On a five-string banjo the first fret stops the strings 37.6 mm from the nut, where they pass 1.7 mm above the fretboard; sweaty fingers press steel strings onto it and drag them across it for years. The fretboard is 33.4 mm wide there, including a plastic strip 1.5 mm thick along each edge, and its slot, 1 mm wide and 2 mm deep, runs only between the strips. The hand slides along both edges, so nothing may catch it, and 2,000 of these frets are needed a year.

Nickel silver resists sweat and wears slowly under steel strings. One drawn section does the whole job, so the fret is just a length of wire with worked ends.

The crown is a half ellipse 2 mm wide and 1.1 mm high, which leaves 0.6 mm under the open strings. It runs over the plastic strips, 33.1 mm long, and stops 0.1 to 0.2 mm inside the edges. Its ends lean in at 30 degrees so the hand slides past. A bevel alone would leave a sharp edge round it, with square corners down at the board that catch the hand, so this edge is filed round to a radius of 0.3 mm.

The tang cannot enter the strips, so it is cut back to 30.1 mm. It is 0.6 mm thick, too thin to grip a 1 mm slot, and therefore carries barbs 1.08 mm across. They bite 0.04 mm into each wall and hold the fret down while its glue sets. At 1.6 mm deep the tang stays 0.4 mm off the slot's floor, so the crown seats on the board.

CAD program (CadQuery, mm):

```python
"""Fret 1."""

from math import radians, tan
import cadquery as cq

BINDING_T = 1.5
SCALE = 670
BOARD_END = -489
FRET_W, FRET_H, FRET_BEVEL, TANG_W, TANG_H = 2, 1.1, 30, 0.6, 1.6  # medium fret wire
FRET_ROUND = 0.3  # filed round each bevel, so that no corner catches the hand
SLOT_W, BARB_BITE = 1, 0.04  # slots routed 1 wide instead of sawn 0.6, and barbs to suit
BASS_EDGE = [(-10.5, 0), (-14.7, -148)]  # the straight run beside the first frets
TREBLE_EDGE = [(21.5, 0), (25.5, BOARD_END)]


def sides(y):
    """x of the bass and the treble edge."""
    return [x0 + (x1 - x0) * (y - y0) / (y1 - y0) for (x0, y0), (x1, y1) in (BASS_EDGE, TREBLE_EDGE)]


def fret_span(n, inset=0):
    bass, treble = sides(-SCALE * (1 - 2 ** (-n / 12)))
    return bass + 0.2 + inset, treble - 0.1 - inset


def make_fret(n):
    """The crown runs over the bindings and ends in bevels with rounded edges; the tang is cut back to fit between them."""
    (start, end), (tang_start, tang_end), bevel = fret_span(n), fret_span(n, BINDING_T), FRET_H * tan(radians(FRET_BEVEL))
    bevels = (
        cq.Workplane("XZ")
        .polyline([(start, 0), (end, 0), (end - 2 * bevel, 2 * FRET_H), (start + 2 * bevel, 2 * FRET_H)])
        .close()
        .extrude(FRET_W, both=True)
    )
    crown = (
        cq.Workplane("YZ", origin=(start, 0, 0))
        .ellipse(FRET_W / 2, FRET_H)
        .extrude(end - start)
        .intersect(bevels)
    )
    barb = [(TANG_W / 2, 0), (TANG_W / 2, -0.5), (SLOT_W / 2 + BARB_BITE, -0.5), (SLOT_W / 2 + BARB_BITE, -0.9), (TANG_W / 2, -TANG_H)]
    tang = (
        cq.Workplane("YZ", origin=(tang_start, 0, 0))
        .polyline([(-x, y) for x, y in barb] + barb[::-1])
        .close()
        .extrude(tang_end - tang_start)
    )
    return crown.union(tang).edges(">Z").fillet(FRET_ROUND)  # the curved edge of each bevel


result = make_fret(1)
```
